The stator of a servo motor is a ring of twelve wound iron teeth. Each tooth is built from eight of these 20 mm lengths, set end to end. Radii are from the motor's axis.

- Ring: bore 112 mm, outside 180.25 mm; a housing bored to 180 mm is shrunk over it.
- Each tooth takes a 30° sector, locates on its two neighbours and is joined to them from outside. Nothing may stand above the housing's seat.
- Coil: 37 turns of 1.8 mm wire, wound on the single tooth over 0.5 mm insulation.
- The winding machine and the end insulators need a hold in the back, 8 mm wide, from radius 87 mm outward.
- Flux alternates at 167 Hz; losses must stay low.
- 150 N m peak on the ring.
- 288,000 a year.

At 167 Hz flux penetrates this steel only about 0.8 mm, so solid iron is out. I stamp 0.5 mm M400-50A sheet with bonding varnish, stack it and bake it into a 20 mm pack. The volume easily carries the die.

The tooth is 16 mm wide. The yoke behind it is 11 mm, but only 8 mm under the hold in its back, and its flat inner face lets it thin to 7.5 mm at the joints, under the weld grooves. The flux divides behind the tooth, so each joint carries about half of it, and the iron there runs up to a tenth denser than in the tooth. Between yoke and shoe, each side of the tooth has about 165 mm² of winding room for 94 mm² of copper. The shoe spreads to 13° each side, which leaves about 4 mm between neighbours at the bore.

One flank carries a round tongue and the other a groove of 2 mm radius, with 0.03 mm of play, so the teeth clock each other as the ring closes. At each outer corner a 0.8 mm radius is cut away. The laser weld lies in that groove, below the housing's seat, and closes no electrical loop round the flux.

The model, in FreeCAD:

```python
"""Stator tooth pack."""

import math
import FreeCAD as App
import Part
from FreeCAD import Vector

HALF = 98  # half the frame's width
HOUSING_BORE = 180
TEETH = 12
STATOR_BORE = 112
SHRINK_FIT = 0.25  # the housing goes on at 160 C, and still grips by 0.09 at 100 C
STATOR_D = HOUSING_BORE + SHRINK_FIT
TOOTH_PACK = 20
TOOTH_ANGLE = 360 / TEETH
TOOTH_W, YOKE_X, SHOE_X, SHOE_ANGLE, SHOE_SLOPE, SHOE_BACK = 16, 79, 59.5, 13, 30, 5.8
TONGUE_AT, TONGUE_R, TONGUE_PLAY, WELD_GROOVE_R, NOTCH_X, NOTCH_W = 85.5, 2, 0.03, 0.8, 87, 8


def polar(r, angle):
    return r * math.cos(math.radians(angle)), r * math.sin(math.radians(angle))


def slope(angle):
    return math.tan(math.radians(angle))


def mirrored(points):
    return [(x, -y, *r) for x, y, *r in reversed(points)]


def prism(points):
    """A pack-high prism through corners (x, y) or (x, y, radius)."""
    corners = [Vector(p[0], p[1], 0) for p in points]
    solid = Part.Face(Part.makePolygon(corners + corners[:1])).extrude(Vector(0, 0, TOOTH_PACK))
    for x, y, *radius in points:
        if radius:
            middle = Vector(x, y, TOOTH_PACK / 2)
            edges = [e for e in solid.Edges if e.CenterOfMass.distanceToPoint(middle) < 1e-3]
            solid = solid.makeFillet(radius[0], edges)
    return solid


def cylinder(r, x=0, y=0):
    """A pack-high cylinder with its seam on the -x side."""
    solid = Part.makeCylinder(r, TOOTH_PACK)
    solid.Placement = App.Placement(Vector(x, y, 0), App.Rotation(Vector(0, 0, 1), 180))
    return solid


def on_shoe(along):
    """A place along the back of a tooth's shoe."""
    out, down = polar(1, SHOE_SLOPE)
    return SHOE_X - along * down, TOOTH_W / 2 + along * out


def slot_middle(x):
    """The place at x on the slot's middle plane."""
    return x, x * slope(TOOTH_ANGLE / 2)


edge = TOOTH_ANGLE / 2
half = [
    polar(STATOR_BORE / 2 - 1, SHOE_ANGLE),
    on_shoe(SHOE_BACK),
    (*on_shoe(0), 0.8),
    (YOKE_X, TOOTH_W / 2, 0.8),
    slot_middle(YOKE_X),
    polar(HALF, edge),
]
pack = prism(half + mirrored(half))
pack = pack.common(cylinder(STATOR_D / 2))
pack = pack.cut(cylinder(STATOR_BORE / 2))

tongue = Part.makeCylinder(TONGUE_R - TONGUE_PLAY, TOOTH_PACK, Vector(*polar(TONGUE_AT, edge), 0))
pack = pack.fuse(tongue).removeSplitter()
pack = pack.cut(cylinder(TONGUE_R, *polar(TONGUE_AT, -edge)))

for s in (1, -1):  # the seam to the next tooth lies below the seat
    pack = pack.cut(cylinder(WELD_GROOVE_R, *polar(STATOR_D / 2, s * edge)))

# the winder grips here, and the caps' lugs sit in it
notch = Part.makeBox(NOTCH_W, NOTCH_W, TOOTH_PACK, Vector(NOTCH_X, -NOTCH_W / 2, 0))
notch = notch.makeFillet(0.5, [e for e in notch.Edges if e.BoundBox.ZLength > TOOTH_PACK / 2])
pack = pack.cut(notch)

result = pack.removeSplitter()
Part.show(result)
```
